- Lower plate of a palletizing robot's welded box arm. Lengths run from the elbow's axis toward the column.
- At the elbow it meets an upright round housing, 220 mm across.
- At 988 mm it meets the arm's end flange.
- Side plates stand 148 mm apart, and this plate fits between them.
- An upright 20 mm post at 215 mm, on the centre line, is welded into it.
- A fitter must reach four screw heads from below with hand and key. They are at about 990 mm, 140 to 190 mm above this plate. The opening must close against dust.
- Load: up to 10 kN along the plate near the flange.
- Painted after welding; 120 a year.

Apart from chamfers and threads at the hand hole, everything here is a flat outline, so it is one laser cut in 6 mm S235, which welds readily to its neighbours. One end is cut to the housing's 110 mm radius, and the post gets a 20.2 mm hole, so both locate themselves for welding.

The hand hole is the weak place. I centre it at 868 mm, near enough to the flange for a hand to turn up toward the screws. It is 130 mm long and 90 mm wide, with its long side along the arm and round ends, so that no corner starts a crack. Beside it 58 mm of plate remain. Even if they carried the whole 10 kN, the stress would be 10,000 / (58 × 6) = 29 MPa. Left sharp from the laser, the hole's edges could cut the hand or wrist that reaches through, so both have a 0.5 mm chamfer all round. It is cut before the plate is welded in, while the upper edge is still in easy reach.

Four M6 threads round the hole, 150 by 110 mm apart, take a cover. The plate is thick enough to be tapped directly.

The model, in CadQuery:

```python
"""Arm bottom."""

import cadquery as cq


def grid(xs, ys):
    return [(x, y) for x in xs for y in ys]


def both(size, middle=0):
    return (middle - size, middle + size)


PLATE_EDGE = 0.5  # chamfer on the cut edges that a hand meets
COLUMN = 300
FACE_X = -COLUMN / 2
PAD_T = 12
BLOCK_TOP = 45
CARRIAGE_T = 20
PLATE_BACK = FACE_X - PAD_T - BLOCK_TOP
PLATE_FRONT = PLATE_BACK - CARRIAGE_T
ELBOW_X = -1230
ARM_W = 160
ARM_T = 6
ARM_FLANGE_T = 15
ARM_ROOT_X = PLATE_FRONT - ARM_FLANGE_T
ARM_SPAN = ARM_ROOT_X - ELBOW_X
ARM_INSIDE = ARM_W - 2 * ARM_T
HAND_HOLE = (130, 90)
HAND_X = ARM_SPAN - 120
HAND_COVER_HOLES = grid(both(75), both(55))
BOSS_D = 220
POST_ROD = 20
ARM_POST_X = 215
POST_HOLE = POST_ROD + 0.2

HAND_SCREWS = [(HAND_X + x, y) for x, y in HAND_COVER_HOLES]


def make_arm_bottom():
    hand_rims = cq.selectors.BoxSelector(
        (HAND_X - HAND_HOLE[0] / 2 - 1, -HAND_HOLE[1] / 2 - 1, -1),
        (HAND_X + HAND_HOLE[0] / 2 + 1, HAND_HOLE[1] / 2 + 1, ARM_T + 1),
        boundingbox=True,
    )
    return (
        cq.Workplane("XY")
        .box(ARM_SPAN, ARM_INSIDE, ARM_T, centered=(False, True, False))
        .faces(">Z")
        .workplane(origin=(0, 0, ARM_T))
        .pushPoints([(0, 0)])
        .circle(BOSS_D / 2)
        .cutThruAll()
        .pushPoints([(ARM_POST_X, 0)])
        .circle(POST_HOLE / 2)
        .cutThruAll()
        .pushPoints([(HAND_X, 0)])
        .slot2D(*HAND_HOLE)
        .cutThruAll()
        .faces("|Z")
        .edges(hand_rims)
        .chamfer(PLATE_EDGE)
        .pushPoints(HAND_SCREWS)
        .hole(6)
    )


result = make_arm_bottom()
```
